The outer wall of a delivery robot's round base; 100 a year. It meets shoes and chairs, and slides off downward for service, once bottom pan, skirt and switch cup are off. Heights are from the floor, angles from the front toward the left.

- It passes a light ring of radius 273.1, centred at 297, whose light should show all round.
- Above: a cover from 300 up, of inside radius 277.4 at its edge and 277.0 at 305. Below: a skirt of outside radius 274, up to 116, and up to 218 behind the sensor field.
- Front: leave the sensor field open, 222 mm wide at 212, 332 at 110, both measured round the wall, with corners rounded to 18 mm.
- Fixing threads: M4 at 276, every 90 degrees from the front.
- Speakers at ±53 degrees and a fan at 127 degrees, 54 mm openings centred at 157. Keep 3 mm skewers out.
- Charge panel: at least 96 x 60 mm open at 180 degrees, 165 high; M4 screws at ±13.3 degrees, ±32 mm.
- Switch cup: 36 x 30 mm body with 6 mm corners at 208 degrees, 252 high; M4 screws at ±6 degrees.

Only about 4 mm lie between light ring and cover. A hoop of 1.5 mm steel with an outside radius of 276 leaves 1.4 mm inside and at least 1 mm outside, and takes kicks better than plastic. It runs from 110 to 305, lapping skirt and cover by 5 to 6 mm.

All openings are laser-cut while the sheet is flat. It is then rolled, welded and powder coated. The light shows through sixteen slots of 96 x 5 mm, with 12 mm of steel between them.

Vents of 2.4 mm stop skewers. They form one band of eleven staggered rows along each side, so speakers and fan lie behind the same pattern.

The seam is at 157.5 degrees. There it runs between two light slots, behind the vents and clear of the charge panel. Panel and cup need threads that 1.5 mm sheet can't give, so their six holes are 5.4 mm, for clinch nuts.

The part in CadQuery (millimetres):

```python
"""Wall."""

import math
import cadquery as cq

WALL_R, WALL_T, WALL_Z0, WALL_Z1 = 276, 1.5, 110, 305
FIELD_TOP, FIELD_HALF_TOP, FIELD_HALF_FOOT, FIELD_CORNER = 212, 111, 166, 18
LIGHTS = 16
LIGHT_SLOT = (96, 5)
UPPER_LIGHT_Z = 297
WALL_SCREW_ANGLES = (0, 90, 180, 270)
WALL_SCREW_Z = 276
VENT_D, VENT_ROWS, VENT_ROW_PITCH, VENT_TOP = 2.4, 11, 5, 182
VENT_STEP, VENT_FIRST, VENT_COLUMNS = 1.25, 29.375, 13    # degrees; columns in the slanted front end of the band
VENT_GROUP, VENT_GROUPS = 9, 9                            # columns a group, groups a side; the band's rear end
CHARGE_Z = 165
CHARGE_OPENING, CHARGE_SCREWS = (100, 64), (13.3, 32)     # screws: angle and height from the middle
SWITCH_ANGLE = 208
SWITCH_Z = 252
SWITCH_SCREW_ANGLE = 6
SWITCH_WELL = (30, 24)
SHELL = 3
CLEAR = {3: 3.4, 4: 4.5, 5: 5.5, 6: 6.6, 8: 9, 10: 11}
CLINCH = {4: (5.4, 7.9, 2), 5: (6.4, 8.7, 2), 6: (8.7, 11, 4)}                        # shank, body, height


def fourfold(x, y, about=(0, 0)):
    return [(about[0] + i * x, about[1] + j * y) for i, j in ((1, 1), (-1, 1), (-1, -1), (1, -1))]


def turn(angle, z=0):
    """A turn about the wall's axis, and a lift to z."""
    return cq.Location(cq.Vector(0, 0, z), cq.Vector(0, 0, 1), angle)


def through_wall(flat):
    """A cutter square to a rolled wall; flat is drawn unrolled, about the front."""
    middle, steps = WALL_R - WALL_T / 2, [k / 6 for k in range(7)]

    def at_depth(depth):
        return cq.Wire.assembleEdges([
            cq.Edge.makeSpline([cq.Vector(depth * math.tan(p.x / middle), -depth, p.y) for p in edge.positions(steps)], parameters=steps)
            for edge in flat.Edges()])

    return cq.Solid.makeLoft([at_depth(0.7 * middle), at_depth(1.1 * middle)], True)


def rounded(width, height, radius, z):
    corners = [cq.Vector(x, y, 0) for x, y in fourfold(width / 2, height / 2, about=(0, z))]
    window = cq.Wire.makePolygon(corners, close=True)
    return window.fillet2D(radius, window.Vertices())


def wall_notch():
    """The front field, unrolled: the wall is cut away over it."""
    foot, far = WALL_Z0 - 0.3, FIELD_HALF_FOOT + 25
    half = [(far, foot - 10), (far, foot), (FIELD_HALF_FOOT, foot), (FIELD_HALF_TOP, FIELD_TOP)]
    corners = half + [(-x, y) for x, y in half[::-1]]
    field = cq.Wire.makePolygon([cq.Vector(x, y, 0) for x, y in corners], close=True)
    return field.fillet2D(FIELD_CORNER, [v for v in field.Vertices() if abs(v.X) < far - 1])


def vents(first, columns):
    """Angle and height of the staggered vents in so many columns."""
    return [(first + (column + row % 2 / 2) * VENT_STEP, VENT_TOP - row * VENT_ROW_PITCH) for row in range(VENT_ROWS) for column in range(columns)]


VENT_END = [(a, z) for a, z in vents(VENT_FIRST, VENT_COLUMNS) if a >= VENT_FIRST + (VENT_TOP - z) / VENT_ROW_PITCH * VENT_STEP / 2]
VENT_GROUP_ANGLES = [VENT_FIRST + (VENT_COLUMNS + k * VENT_GROUP) * VENT_STEP for k in range(VENT_GROUPS)]
LIGHT_ANGLES = [(k + 0.5) * 360 / LIGHTS for k in range(LIGHTS)]
CHARGE_SCREW_SPOTS = fourfold(*CHARGE_SCREWS, about=(180, CHARGE_Z))
SWITCH_SCREW_SPOTS = [(SWITCH_ANGLE + a, SWITCH_Z) for a in (SWITCH_SCREW_ANGLE, -SWITCH_SCREW_ANGLE)]
PANEL_SCREW_SPOTS = CHARGE_SCREW_SPOTS + SWITCH_SCREW_SPOTS
SWITCH_OPENING = [size + 2 * SHELL + 1 for size in SWITCH_WELL]


def wall_pins(d, spots):
    pin = cq.Solid.makeCylinder(d / 2, 2 * WALL_T, cq.Vector(0, 1.5 * WALL_T - WALL_R, 0), cq.Vector(0, -1, 0))
    return [pin.moved(turn(a, z)) for a, z in spots]


def vent_patch(first, columns):
    """The piece of wall that holds so many columns of vents."""
    z0, z1 = VENT_TOP - (VENT_ROWS - 0.5) * VENT_ROW_PITCH, VENT_TOP + VENT_ROW_PITCH / 2
    patch = (
        cq.Workplane("XZ")
        .moveTo(WALL_R - WALL_T / 2, (z0 + z1) / 2)
        .rect(WALL_T, z1 - z0)
        .revolve(columns * VENT_STEP, (0, 0, 0), (0, 1, 0))
    )
    return patch.val().moved(turn(first - VENT_STEP / 4 - 90))


def make_wall():
    wall = (
        cq.Workplane("XY", origin=(0, 0, WALL_Z0))
        .circle(WALL_R)
        .circle(WALL_R - WALL_T)
        .extrude(WALL_Z1 - WALL_Z0)
        .val()
    )
    light = through_wall(rounded(*LIGHT_SLOT, 1, UPPER_LIGHT_Z))
    wall = wall.cut(
        through_wall(wall_notch()),
        *[light.moved(turn(a)) for a in LIGHT_ANGLES],
        through_wall(rounded(*CHARGE_OPENING, 6, CHARGE_Z)).moved(turn(180)),
        through_wall(rounded(*SWITCH_OPENING, 6, SWITCH_Z)).moved(turn(SWITCH_ANGLE)),
        *wall_pins(CLEAR[4], [(a, WALL_SCREW_Z) for a in WALL_SCREW_ANGLES]),
        *wall_pins(CLINCH[4][0], PANEL_SCREW_SPOTS),
    ).clean()
    # The vent band: its slanted front ends, then one group of columns repeated along each side
    band = vent_patch(VENT_GROUP_ANGLES[0], VENT_GROUP * VENT_GROUPS)
    wall = wall.cut(
        band,
        band.mirror("YZ"),
        *wall_pins(VENT_D, [(s * a, z) for s in (1, -1) for a, z in VENT_END]),
    ).clean()
    group = vent_patch(0, VENT_GROUP).cut(*wall_pins(VENT_D, vents(0, VENT_GROUP)))
    other = group.mirror("YZ")
    return wall.fuse(
        *[group.moved(turn(a)) for a in VENT_GROUP_ANGLES],
        *[other.moved(turn(-a)) for a in VENT_GROUP_ANGLES],
        glue=True,
    )


result = cq.Workplane(obj=make_wall())
```
